Four small laser sensors watch the floor ahead of a patrol robot for stairs and pits. This part holds all four in their directions. x is to the robot's left, y to the rear, z up from the floor, in mm.

- The sensors are 12 in diameter, 24 long, 6 g each, with the lead at the back. The upper pair's faces are at (±36, -200, 254), looking 20° down and 20° inward. The lower pair's are at (±38, -198, 238), looking 19° down and 14° inward. The beams cross and leave through a window 90 wide at y -222.
- A laser scanner stands between them, centred on x 0, y -202. Its round hood is 58 across and ends at z 251. Its view through the window must stay free.
- An upright bracket behind has its front face at y -172, with 3.4 holes at x ±20, z 256. It ends at z 261, and its upper corners are notched from x ±36 outward and from z 239 up, to let the sensors' leads through.

An error of 1° in dip moves a spot on the floor by about 38 mm. 40 a year, indoors.

The four directions matter most, so all the seats are in one piece and nothing is left to adjust. Each axis is skewed two ways, which would need four set-ups on a mill. Sintered PA12 gives them directly.

A bar 12 mm deep and 10 high lies against the bracket, 1 mm above the scanner's hood. Two 4 mm holes, 8 deep, take M3 inserts from behind.

Each sensor is bonded in a sleeve with a 12.2 mm bore and a 2.4 mm wall. The sleeves start 6 mm behind the sensors' faces and are 13 mm long. That guides the sensor over more than its diameter, leaves its rear end free for the lead, and keeps the plastic behind the scanner's view.

The lower pair hangs beside the hood, so a web on each side ties its sleeve to the upper one and to the bar.

The part in CadQuery (millimetres):

```python
"""Sensor mount. Holds the four edge sensors above and beside the scanner, behind its field of view."""

import math
import cadquery as cq

SIDES = (1, -1)


def polar(r, degrees):
    return r * math.cos(math.radians(degrees)), r * math.sin(math.radians(degrees))


GLUE = 0.1
SCANNER_Y = -202
SCANNER_W = 60
SCANNER_BACK = SCANNER_Y + SCANNER_W / 2
EDGE_BEAMS = [((36, -200, 254), 20, 20), ((38, -198, 238), 19, 14)]  # a sensor's face, its degrees down and its degrees inward
EDGE_D = 12
EDGE_L = 24
MOUNT_T, MOUNT_Z, MOUNT_WALL, MOUNT_SLEEVE, MOUNT_SCREWS = 12, (252, 262), 2.5, (6, 19), [(20, 256), (-20, 256)]


def facing(point, way):
    """A place at a point, with its z along a direction."""
    return cq.Plane(origin=point, normal=way)


def slab(x, y, z):
    """A box between two values on each axis."""
    return cq.Workplane("XY", origin=(min(x), min(y), min(z))).box(
        abs(x[1] - x[0]), abs(y[1] - y[0]), abs(z[1] - z[0]), centered=False
    )


def edge_place(side, at, dip, inward):
    """An edge sensor's face, looking along its beam."""
    (level, down), (ahead, across) = polar(1, dip), polar(1, inward)
    return facing((side * at[0], *at[1:]), (-side * level * across, -level * ahead, -down))


EDGES = [edge_place(side, *beam) for beam in EDGE_BEAMS for side in SIDES]

(start, end), (x, y, z) = MOUNT_SLEEVE, EDGE_BEAMS[1][0]
mount = slab((-x, x), (SCANNER_BACK - MOUNT_T, SCANNER_BACK), MOUNT_Z)
for side in SIDES:  # webs between the upper and the lower sleeves
    mount = mount.union(
        slab((side * (x - EDGE_D / 4), side * (x + EDGE_D / 2)), (y + start + 2, y + end - 3), (z + EDGE_D / 2, MOUNT_Z[0] + 2))
    )
for place in EDGES:
    mount = mount.union(cq.Workplane(place).workplane(offset=-end).circle(EDGE_D / 2 + MOUNT_WALL).extrude(end - start))
for place in EDGES:
    mount = mount.cut(cq.Workplane(place).workplane(offset=-start).circle(EDGE_D / 2 + GLUE).extrude(2 * EDGE_L, both=True))
mount = mount.cut(
    cq.Workplane("XZ", origin=(0, SCANNER_BACK, 0)).pushPoints(MOUNT_SCREWS).circle(2).extrude(8)  # for M3 inserts
)

result = mount
```
